One screw opens and closes a flask clamp by moving two swivelling cross nuts, whose centres must travel from 18.7 mm apart (shut) to 39.2 mm (open) in no more than 15 turns, without running back under load. The nuts are 8.9 mm thick along the screw and can be tapped to suit it; the screw goes in through the first nut and passes slots 7 mm wide at the narrowest. A plastic knob moulded on its end takes 0.2 N m from the fingers, has 12 mm of depth for the screw's end, and at full opening stops with its face 6.6 mm from the first nut's centre. We need 50,000 a year, resistant to damp and ethanol.

The nuts travel 20.5 mm, so a single 1 mm thread would take over 20 turns. Two opposed threads add up: M6 × 1 left hand by the knob and M5 × 0.8 right hand at the tail give 1.8 mm a turn, or 11.4 turns. Lead angles of about 3.3 degrees hold any setting by friction. The thinner tail is what lets the screw in through the first nut, but only if that nut is drilled 5.1 mm before it is tapped: the tail's crests can measure 5 mm with their plating, and the bore of a standard M6 nut anything from 4.92 to 5.15 mm.

At full opening the second nut ends 6.6 + 39.2 + 4.5 = 50.3 mm from the knob, so the screw reaches 52.5 mm from it. The M6 part is 21.5 mm and the M5 part 29 mm.

The screw is cold headed from C10C wire: the tail is extruded, the head upset, and threads and knurl are rolled before nickel plating. The head, 8 mm across and 4 mm long, anchors the knob.

CAD program (CadQuery, mm):

```python
"""Jaw screw."""

import cadquery as cq

THREAD_ROOM = 0.08
HEAD_THREAD, HEAD_PITCH, JAW_THREAD, JAW_PITCH = 6, 1, 5, 0.8  # left hand at the knob, right hand at the tail
HEAD_THREAD_L = 21.5
JAW_THREAD_L = 29
JAW_SCREW_L = 52.5
KNURL_D = 8
KNURL_L = 4
WING_SEAT = 5.5


def blank_d(d, pitch):
    """The diameter on which a thread is rolled."""
    return d - 0.65 * pitch - THREAD_ROOM


def turned(outline):
    """A round body from its (radius, place along the axis) outline."""
    return cq.Workplane("XZ").polyline(outline).close().revolve(360, (0, 0, 0), (0, 1, 0))


def screw_head(d, pitch, seat):
    """Outline of a screw from its thread's end up; the knob's face is at 0."""
    r, head, top = blank_d(d, pitch) / 2, KNURL_D / 2, seat + KNURL_L
    return [(d / 2, 0), (r, 0), (r, seat - 0.3), (r + 0.3, seat), (head - 0.3, seat), (head, seat + 0.3), (head, top - 0.3), (head - 0.3, top), (0, top)]


def screw_tip(d, pitch, z):
    return [(0, z), (d / 2 - 0.7 * pitch, z), (d / 2, z + 0.7 * pitch)]


tail, step, r = JAW_THREAD_L - JAW_SCREW_L, -HEAD_THREAD_L, blank_d(JAW_THREAD, JAW_PITCH) / 2

result = turned([*screw_tip(JAW_THREAD, JAW_PITCH, -JAW_SCREW_L), (JAW_THREAD / 2, tail), (r, tail), (r, step - HEAD_PITCH), (HEAD_THREAD / 2, step),
               *screw_head(HEAD_THREAD, HEAD_PITCH, WING_SEAT)])
```
